The belt keeps a patient's pelvis in place in a walking trainer; separate groin straps carry the weight. Datum: the middle height of the fixing screws, in mm.

It is clamped at three places: the back and both hips. Each has four M4 screws, 24 apart along the belt and 16 apart in height, through a clamp plate inside the belt, 44 along it and 36 high. Separate foam padding, 15 thick in all, covers the plates and runs round the back, from 45 ahead of one hip to 45 ahead of the other. The hip brackets stand 374 apart inside, and each can move 18 in or 37 out. The hips are 117 ahead of the belt's back.

Webbing 50 wide, centred 12 below the datum, runs round the outside, takes the pull and closes with a buckle in front. Waists run from 800 to 1,200 round. The back wants support up to at least 80 above the datum. In front, nothing may rise above 50, for the ribs, or hang below -60, for raised thighs. It touches clothing, is sweated on and gets wiped. 100 a year.

The webbing takes the pull, so the belt only has to spread it and follow the body. I cut it in one piece from 4 mm padded fabric, which bends round the hips and lies flat between the clamps. No seam falls on a bone.

It is about 1,280 mm long, so with the padding inside its ends still lap by about 20 mm round a waist of 1,200. As set, the ends lap by about 170 mm in front, and one slides under the other as the webbing is drawn in.

The lower edge runs level, 45 mm below the screws. The upper edge is 40 mm above them in front and climbs to 95 mm at the back. That is 85 mm of height over the belly and 140 mm along the spine.

Three groups of four 4.5 mm holes take the clamp screws. They are cut with the outline, so the belt hangs straight without marking out.

The widest setting decides how far apart the groups are. From the edge of the back clamp to the edge of a hip clamp there are 228 mm of belt. With that hip 37 mm out the straight line alone is 220 mm, so a belt with 218 mm there would pull taut before then and couldn't follow the body. The 8 mm to spare let it leave both clamps flat and bend between them at a radius of about 30 mm. As set, that length lies in full corners behind the hips.

The webbing and the padding have to match. I'm asking their designers to put the webbing's hip holes and the padding's hip windows 10 mm further from the back, measured along the belt, and to make the padding 10 mm longer at each end.

The model, in build123d:

```python
"""Waist belt, as it sits in the machine. x: the patient's left, y: the rear, z: up from the floor; the brief's datum is z = 1188."""

import math
from build123d import *

CLEAR = {3: 3.4, 4: 4.5, 5: 5.5, 6: 6.6, 8: 9, 10: 11}
HIP_X = 192
HIP_Y = -145
BELT_BRACKET = (40, 5)
BELT_CLAMP_Z = 1188
BELT_T = 4
BELT_Y = (-283, -28)
BELT_Z = (1143, 1228, 1283)
WEBBING = (50, 2)
BELT_X = HIP_X - BELT_BRACKET[1] - WEBBING[1] - BELT_T / 2
BELT_LAP = (-75, 98)
BELT_CORNER = 88
BACK_PLATE = (190, 5)
PLY_GAP = 0.2  # between two layers of one strap
HANG = (Align.CENTER, Align.CENTER, Align.MAX)
EAST = (1, 0, 0)
REAR = (0, 1, 0)
BOTH, CUT = (-1, 1), Mode.SUBTRACT


def seats(points, way):
    """Places on a face whose z points out of the work: holes are sunk there and screws sit there."""
    return [Plane(p, z_dir=way).location for p in points]


def grid(dx, dy, x=0, y=0):
    return [(x + i * dx / 2, y + j * dy / 2) for i in BOTH for j in BOTH]


def holes(places, d, depth):
    with Locations(*places):
        Cylinder(d / 2, depth, align=HANG, mode=CUT)


def mirrored(half):
    """Corners of an outline that is symmetric about x = 0."""
    return half + [(-p[0], *p[1:]) for p in half[::-1]]


def bent(path, t, z0, z1, plane=Plane.XY, mode=Mode.ADD):
    """A strip of thickness t along a middle line of corners (x, y) or (x, y, inner radius[, top]), standing from z0 to z1 or to each corner's top."""
    points, pieces = [Vector(p[:2]) for p in path], []
    tops = [p[3] if len(p) > 3 else z1 for p in path]
    start = points[0]
    for k in range(1, len(path)):
        way, back = (points[k] - points[k - 1]).normalized(), 0
        if k < len(path) - 1:
            then, r = (points[k + 1] - points[k]).normalized(), path[k][2] + t / 2
            turn = math.atan2(way.cross(then).Z, way.dot(then))
            back = r * math.tan(abs(turn) / 2)
        end, left = points[k] - way * back, Vector(-way.Y, way.X)
        side = [p - left * t / 2 + Vector(0, 0, z) for p, z in ((start, z0), (end, z0), (end, tops[k]), (start, tops[k - 1]))]
        pieces.append(Solid.extrude(Face(Wire.make_polygon(side)), left * t))
        if back:
            cross = [end + left * (s * t / 2) + Vector(0, 0, z) for s, z in ((-1, z0), (1, z0), (1, tops[k]), (-1, tops[k]))]
            pieces.append(Solid.revolve(Face(Wire.make_polygon(cross)), abs(math.degrees(turn)), Axis(end + left * math.copysign(r, turn), (0, 0, turn))))
            start = points[k] + then * back
    add(plane * pieces[0].fuse(*pieces[1:]).clean(), mode=mode)


STAY_FRONT = BELT_Y[1] + BELT_T / 2 + WEBBING[1] + BACK_PLATE[1]
CLAMP_SCREWS = grid(24, 16, 0, BELT_CLAMP_Z)


def belt_path(grow, t, ends, lap=BELT_T + PLY_GAP):
    """Middle line of the waist belt or of a layer on it, with the belt's upper edge; the right half lies so far inside the left, and slides under it."""
    x, front, rear = BELT_X + grow, BELT_Y[0] - grow, BELT_Y[1] + grow
    cut, more = 41 + grow * 0.586, grow + (BELT_T - t) / 2  # corners so full that the belt still bends round the body with a hip 37 out
    *round_the_back, (_, _, corner, top) = mirrored([(x, front, BELT_CORNER - BELT_T / 2 + more, BELT_Z[1]), (x, rear - cut, 50 + more, BELT_Z[2] - 8), (x - cut, rear, 50 + more, BELT_Z[2])])
    return [(ends[0], front, 0, top), *round_the_back, (-x, front + lap, corner, top), (ends[1], front + lap, 0, top)]


def belt_screw_holes():
    holes(seats([(HIP_X, HIP_Y + y, z) for y, z in CLAMP_SCREWS], EAST), CLEAR[4], 2 * HIP_X)
    holes(seats([(x, STAY_FRONT, z) for x, z in CLAMP_SCREWS], REAR), CLEAR[4], STAY_FRONT - BELT_Y[1] + BELT_T)


with BuildPart() as belt:
    bent(belt_path(0, BELT_T, BELT_LAP), BELT_T, BELT_Z[0], BELT_Z[1])
    belt_screw_holes()

result = belt.part
```
